- Closes the top of a small robot's torso, steadies the neck servo and carries a sensor module at each end.
- Datum: centre of the torso, level with the tops of its front and rear walls; x sideways, y rearward, z up.
- The walls' inner faces are 40.8 mm apart.
- Side ledges at z +5.5 reach from x ±46.5 outward to ±58. Nuts at x ±51.5: M2 at y ±14.5, M3 at y -9 and +7.
- Neck servo: its gear cap rises through the deck at y -4. It is 11.8 mm round, with a lobe 5.5 mm wide that reaches 8.75 mm rearward. A horn turns above it, from z +1.7.
- Two M2 posts end at z -1, at y -12.5 and +15.5.
- Load: 0.15 N m of neck torque at stall.
- 1,000 a year, used indoors.

The posts end 6.5 mm below the side ledges, so the deck is a tray with stepped ends: a low floor between the walls and a raised end on each ledge.

Loads are small. The neck's 0.15 N m over posts 28 mm apart is 5.4 N each, so 1.0 mm 5052-H32 aluminium is enough. The floor is 40.2 mm wide and drops between the walls with 0.3 mm on each side.

The servo's opening follows its keyhole-shaped cap with 0.4 mm of play. A round hole large enough for the lobe would take away more of the floor between the two posts.

Each step has only 3.5 mm of flat between two opposite bends. An offset tool in a press brake forms both bends in one stroke, since an ordinary brake die has no room there. The blank is laser cut, and the part is powder coated after bending. Holes in the raised ends are 2.4 and 3.4 mm for the M2 and M3 screws.

CAD program (CadQuery, mm):

```python
"""Deck. Its z starts 91.5 below the brief's datum; x and y are the same."""

import cadquery as cq

C = 1.0  # cover sheet
FIT = 0.15  # the deck's edges lie this far inside SERVO_FACE, and the walls as far outside it; the gap takes the powder coat
M2_CLEAR = 2.4
SERVO_H = 40.5
SERVO_FACE = SERVO_H / 2
TORSO_X, TORSO_TOP = 58, 91.5
CAP_TOP, CAP_X = 98, 43.5  # the deck's raised ends
NECK_Y = -4
MICRO_CAP_D = 11.8
MICRO_LOBE_D, MICRO_LOBE_AT, MICRO_PLAY = 5.5, 6, 0.4  # the gear cap's second lobe, and the play round the case
MICRO_HOLES = (-8.5, 19.5)
SENSOR_POST_X = 51.5
SENSOR_POSTS_Y = (-9, 7)
BASE_SCREW_Y = 14.5

ROOF_HOLES = [(y, 2) for y in (-BASE_SCREW_Y, BASE_SCREW_Y)] + [(y, 3) for y in SENSOR_POSTS_Y]

floor, half = TORSO_TOP - C, SERVO_FACE - FIT
neck = cq.Workplane("XY", origin=(0, NECK_Y, floor))


def gear_cap(play=0):
    """The keyhole outline of the neck servo's gear cap, as deep as the sheet."""
    lobe_d = MICRO_LOBE_D + 2 * play
    lobe = neck.center(0, MICRO_LOBE_AT / 2).slot2D(MICRO_LOBE_AT + lobe_d, lobe_d, 90).extrude(C)
    return neck.circle(MICRO_CAP_D / 2 + play).extrude(C).union(lobe)


# the folded sheet, bent to an inner radius of C
deck = (
    cq.Workplane("XZ")
    .moveTo(0, floor)
    .lineTo(CAP_X - C, floor)
    .tangentArcPoint((CAP_X + C, floor + 2 * C), relative=False)
    .lineTo(CAP_X + C, CAP_TOP - 2 * C)
    .tangentArcPoint((CAP_X + 2 * C, CAP_TOP - C), relative=False)
    .lineTo(TORSO_X, CAP_TOP - C)
    .lineTo(TORSO_X, CAP_TOP)
    .lineTo(CAP_X + 2 * C, CAP_TOP)
    .tangentArcPoint((CAP_X, CAP_TOP - 2 * C), relative=False)
    .lineTo(CAP_X, TORSO_TOP + C)
    .tangentArcPoint((CAP_X - C, TORSO_TOP), relative=False)
    .lineTo(0, TORSO_TOP)
    .close()
    .extrude(half, both=True)
    .mirror("YZ", union=True)
    .edges("|Z and (>X or <X)")
    .fillet(1)
)

deck = deck.cut(gear_cap(MICRO_PLAY))
deck = deck.cut(neck.pushPoints([(0, y) for y in MICRO_HOLES]).circle(M2_CLEAR / 2).extrude(C))

for y, d in ROOF_HOLES:
    deck = deck.cut(
        cq.Workplane("XY", origin=(0, 0, CAP_TOP - C))
        .pushPoints([(-SENSOR_POST_X, y), (SENSOR_POST_X, y)])
        .circle(d / 2 + 0.2)
        .extrude(C)
    )

result = deck
```
